In a robot's shoulder, a crank is driven from one side by a gear and needs a second support inside the upper arm, so that its link does not tilt the gear. Take the crank's free face as z = 0: the crank has a 16 mm reamed hole, and eight M6 × 25 screws on a 32 mm circle must pass through this part and 10 mm of crank into the gear's 10.5 mm threads; a 50 × 65 × 7 ball bearing in the arm runs from z = 19 to 26, the gear's own bearing, which allows 91 Nm of tilt, lies at about z = −17.5, and the link pulls sideways with up to 2.4 kN at z = 8, while the arm is pushed the other way as hard. At the end stop, the link's edge comes within 33 mm of the axis. Yearly need: 12.

Link and arm load this bearing from both sides, so it takes about the whole 2.4 kN, and the part is a short, stiff cup between crank and bearing. The bearing's middle lies 14.5 mm from the link's pull, which leaves 2.4 × 14.5 = 35 Nm of tilt to the gear's bearing, well under its 91.

It is turned from 6061-T6. A 15.98 mm spigot, 6 mm long, centres it in the crank. The body is 54 mm across, over 5 mm clear of the link at the end stop, and steps down to the 50 mm bearing seat. The step is the shoulder that the inner ring rests on.

The cup is hollow to 44 mm, because the screws go in from its open end: their heads reach 42 mm across. Under them is a 5 mm floor. With 10 mm of crank, that leaves the M6 × 25 screws 10 mm of thread in the gear.

The 2.4 kN bends the wall just above the floor with 42 Nm, about 5 N/mm², so stress sets nothing here.

The part in FreeCAD (millimetres):

```python
"""Crank hub. Its bearing in the arm's hub closes the linkage's forces, which so pass by the gear's bearing. The crank's free face lies at z = -34 here."""

import math
import FreeCAD as App
import Part
from FreeCAD import Vector

LEAD = 0.5  # lead-in chamfer of bores, spigots and shaft ends
SLIDE = 0.02
CLEARANCE = {2.5: 2.9, 3: 3.4, 4: 4.5, 5: 5.5, 6: 6.6, 8: 9}
PILOT_BEARING, PILOT_SHOULDER = (50, 65, 7), 54  # 6810, between upper arm and crank; its outer ring is bonded where it comes to lie
CRANK_HUB_BORE = 44
CRANK_HUB_FLOOR = 5
CRANK_HUB_SPIGOT = (16, 6)
ARM_FAR = -15
BRACKET_IN = 34

# Strain wave gear
GEAR_20_OUTPUT_CIRCLE, GEAR_20_OUTPUT_SCREWS, GEAR_20_OUTPUT_SCREW = 32, 8, 6


def polar(radius, angle):
    return radius * math.cos(math.radians(angle)), radius * math.sin(math.radians(angle))


def bolt_circle(diameter, count, start=0):
    return [polar(diameter / 2, start + 360 * k / count) for k in range(count)]


CRANK_HUB_SEAT = CRANK_HUB_FLOOR - BRACKET_IN

bottom = -BRACKET_IN - CRANK_HUB_SPIGOT[1]
top = ARM_FAR + PILOT_BEARING[2]
spigot = (CRANK_HUB_SPIGOT[0] - SLIDE) / 2
shoulder = PILOT_SHOULDER / 2
journal = PILOT_BEARING[0] / 2
bore = CRANK_HUB_BORE / 2

# The turned section as (radius, z)
section = [
    (0, bottom),
    (spigot - LEAD, bottom),
    (spigot, bottom + LEAD),
    (spigot, -BRACKET_IN),
    (shoulder - LEAD, -BRACKET_IN),
    (shoulder, -BRACKET_IN + LEAD),
    (shoulder, ARM_FAR - LEAD),
    (shoulder - LEAD, ARM_FAR),
    (journal, ARM_FAR),
    (journal, top - LEAD),
    (journal - LEAD, top),
    (bore + LEAD, top),
    (bore, top - LEAD),
    (bore, CRANK_HUB_SEAT),
    (0, CRANK_HUB_SEAT),
]
points = [Vector(r, 0, z) for r, z in section]
profile = Part.Face(Part.makePolygon(points + points[:1]))
hub = profile.revolve(Vector(0, 0, 0), Vector(0, 0, 1), 360)

# Clearance holes for the gear's output screws, through the floor
holes = [
    Part.makeCylinder(CLEARANCE[GEAR_20_OUTPUT_SCREW] / 2, CRANK_HUB_FLOOR + 2, Vector(x, y, -BRACKET_IN - 1))
    for x, y in bolt_circle(GEAR_20_OUTPUT_CIRCLE, GEAR_20_OUTPUT_SCREWS)
]
hub = hub.cut(holes)

result = hub
Part.show(result)
```
